A side support for the tilting camera under a drone's nose.

- Datum: tilt axis at the camera's middle; x toward this side, y aft, z up, in mm.
- The camera's fixed pivot piece ends in a square key, 8.68 across with 2.08 corner radii, that reaches x 21.2. It must sit without play. The camera's moving parts and the pivot's disc stay inside x 18.15.
- Behind is the nose's hanger: face at y 8.4, x 18.3 to 27.6. Its boss, 3.8 across, comes forward to y 4.0 at x 24.6, z 3.4, and takes a 1.7 mm screw driven from ahead. A lip on the same face, x 19.6 to 24.8 and z -9.0 to -7.9, comes forward to y 6.9 and enters this part.
- The nose's floor is above, at z 13.9.
- Seven thin leads with plugs up to 5.2 x 2.2 leave the hollow key and go up through that floor at x 20.7, y 5.7.
- Load: 6 N in a drop, any direction.
- Seen from outside, so it should look finished. One per drone, 100,000 a year.

The leads have to turn upward right behind the key, so the cheek is a hollow shell, not a solid bracket. It is injection moulded ABS with 1.1 mm walls, open at the back where the hanger closes it.

It fills x 18.3 to 27.6, which leaves 0.15 mm to the pivot's disc. The front is rounded and the outer edge bevelled.

An 8.6 mm square hole in the inner wall takes the key with 0.08 mm of press, so the pivot can't rock. A notch in the top rear edge, 2.7 mm wide and 4.2 mm deep, lets the leads out toward the floor above. The larger plug is 5.2 mm long, so the plugs go out through the open back before the cheek meets the hanger.

A 5.5 mm tube runs from the front to the hanger's boss. The screw head goes down a 3.4 mm bore and bears on a 1.2 mm seat against that boss, so tightening the screw doesn't squeeze the thin shell. The 6 N drop load goes through this one screw and the rear edge. The hanger's lip, about 0.2 mm inside the walls, stops the cheek from turning far about the screw.

The model, in CadQuery:

```python
"""Right cheek. Drawn at positive x, as in the brief, then mirrored: the finished part lies at x -27.6 to -18.3."""

import math
import cadquery as cq

DRAFT = 1.0
WALL = 1.2
SHUT_OFF = 3.0  # the lean of window edges and seams along which the halves of a mould shut on each other
CORNER_R, ROOT_R = 0.5, 0.3  # inside radii between walls, and at the roots of ribs
CLEAR = 1.9
ARM_WALL = 1.1
HANGER_BOSS = 4.4
DISC_KEY = 8.6
KEY_R = 2.0
CHEEK_IN, CHEEK_OUT, CHEEK_R, CHEEK_BACK, CHEEK_TOP, CHEEK_BEVEL = 18.3, 27.6, 10.2, 8.4, 13.6, 2.0
CHEEK_SCREW = (24.6, 3.4)


def slope(angle):
    return math.tan(math.radians(angle))


def rounded(corners, inset, x):
    """A closed (y, z) outline at x through counterclockwise corners (y, z, radius), moved inward by inset."""
    points = [cq.Vector(c[0], c[1], 0) for c in corners]
    outline = cq.Workplane("YZ", origin=(x, 0, 0))
    for i, (p, corner) in enumerate(zip(points, corners)):
        u = (p - points[i - 1]).normalized()
        v = (points[(i + 1) % len(points)] - p).normalized()
        p = p + cq.Vector(-u.y - v.y, u.x + v.x, 0) * (inset / (1 + u.dot(v)))
        if not corner[2]:
            outline = outline.lineTo(p.x, p.y) if i else outline.moveTo(p.x, p.y)
            continue
        radius, half = corner[2] - inset, math.acos(u.dot(v)) / 2
        start = p - u * (radius * math.tan(half))
        middle = p + (v - u).normalized() * (radius / math.cos(half) - radius)
        end = p + v * (radius * math.tan(half))
        outline = outline.lineTo(start.x, start.y).threePointArc((middle.x, middle.y), (end.x, end.y))
    return outline.close().val()


def along_y(x0, x1, z0, z1, start, end, draft):
    """A rectangular block from y = start to y = end; it narrows toward the end by the draft."""
    width, height = x1 - x0, z1 - z0
    shrink = 2 * abs(end - start) * slope(draft)
    return (
        cq.Workplane("XZ", origin=((x0 + x1) / 2, start, (z0 + z1) / 2))
        .rect(width, height)
        .workplane(offset=start - end)
        .rect(width - shrink, height - shrink)
        .loft(ruled=True)
    )


def peg_y(at, diameter, start, end, draft=DRAFT):
    """A round boss or hole from y = start to y = end; it narrows toward the end by the draft."""
    end_r = diameter / 2 - abs(end - start) * slope(draft)
    return (
        cq.Workplane("XY", origin=(at[0], 0, at[1]))
        .polyline([(0, start), (diameter / 2, start), (end_r, end), (0, end)])
        .close()
        .revolve(360, (0, 0, 0), (0, 1, 0))
    )


def cheek_body(inset=0.0):
    """A round-nosed cheek with a bevelled outer edge; it widens toward the back."""
    reach, bevel = CHEEK_BACK + 3, CHEEK_BEVEL
    rise = (CHEEK_TOP - CHEEK_R) / (CHEEK_BACK + 1.3)
    side = [
        (reach, -CHEEK_R - reach * slope(DRAFT), 0),
        (reach, CHEEK_TOP + 3 * rise, 0),
        (-CHEEK_R, CHEEK_TOP - (CHEEK_BACK + CHEEK_R) * rise, CHEEK_R - 0.4),
        (-CHEEK_R, -CHEEK_R + CHEEK_R * slope(DRAFT), CHEEK_R - 0.4),
    ]
    levels = [
        (CHEEK_IN - 1, inset),
        (CHEEK_OUT - bevel - 0.45 * inset, inset),
        (CHEEK_OUT + 0.5 - 0.45 * inset, inset + 1.25 * bevel),
    ]
    blank = cq.Solid.makeLoft([rounded(side, d, x) for x, d in levels], True)
    return cq.Workplane(obj=blank).intersect(
        along_y(CHEEK_IN + inset, CHEEK_OUT - inset, -20, 20, CHEEK_BACK + inset, -CHEEK_R - 1, 0.6)
    )


CABLE_SLOT = (19.1, 22.3)
CHEEK_SEAT = CHEEK_BACK - HANGER_BOSS - WALL


def cheek_keyhole(start=CHEEK_IN - 1):
    return (
        cq.Workplane("YZ", origin=(start, 0, 0))
        .rect(DISC_KEY, DISC_KEY)
        .extrude(CHEEK_IN + ARM_WALL + 0.3 - start)
        .edges("|X")
        .fillet(KEY_R)
    )


def cheek_notch():
    return along_y(
        CHEEK_IN + ARM_WALL + 0.3, CABLE_SLOT[1] + 0.1, CHEEK_TOP - 4, CHEEK_TOP + 2,
        CHEEK_BACK - 4.2, CHEEK_BACK + 1, -SHUT_OFF,
    )


def at_boss_root(edge):
    """Whether an edge runs between the screw boss and the walls; the free rim of the boss is a circle."""
    ends = (edge.startPoint(), edge.endPoint())
    near = all(math.hypot(p.x - CHEEK_SCREW[0], p.z - CHEEK_SCREW[1]) < 2.95 for p in ends)
    return near and edge.geomType() != "CIRCLE"


def make_cheek():
    cheek = cheek_body().cut(cheek_body(ARM_WALL))

    # inside corners around the inner wall, without its open back edge
    inner = CHEEK_IN + ARM_WALL
    cheek = cheek.edges(
        cq.selectors.BoxSelector((inner - 0.1, -CHEEK_R - 1, -20), (inner + 0.3, CHEEK_BACK - 0.1, 20))
    ).fillet(CORNER_R)

    # screw boss
    boss = peg_y(CHEEK_SCREW, 5.5, CHEEK_BACK - HANGER_BOSS, -CHEEK_R, -0.6).intersect(cheek_body(ARM_WALL / 2))
    cheek = cheek.union(boss)
    cheek = cheek.edges().filter(at_boss_root).fillet(ROOT_R)

    return (
        cheek.cut(peg_y(CHEEK_SCREW, 3.4, CHEEK_SEAT, -CHEEK_R - 1, -0.6))
        .cut(peg_y(CHEEK_SCREW, CLEAR, 0, CHEEK_BACK, 0))
        .cut(cheek_keyhole())
        .cut(cheek_notch())  # way of the camera's leads
    )


result = make_cheek().mirror("YZ")
```
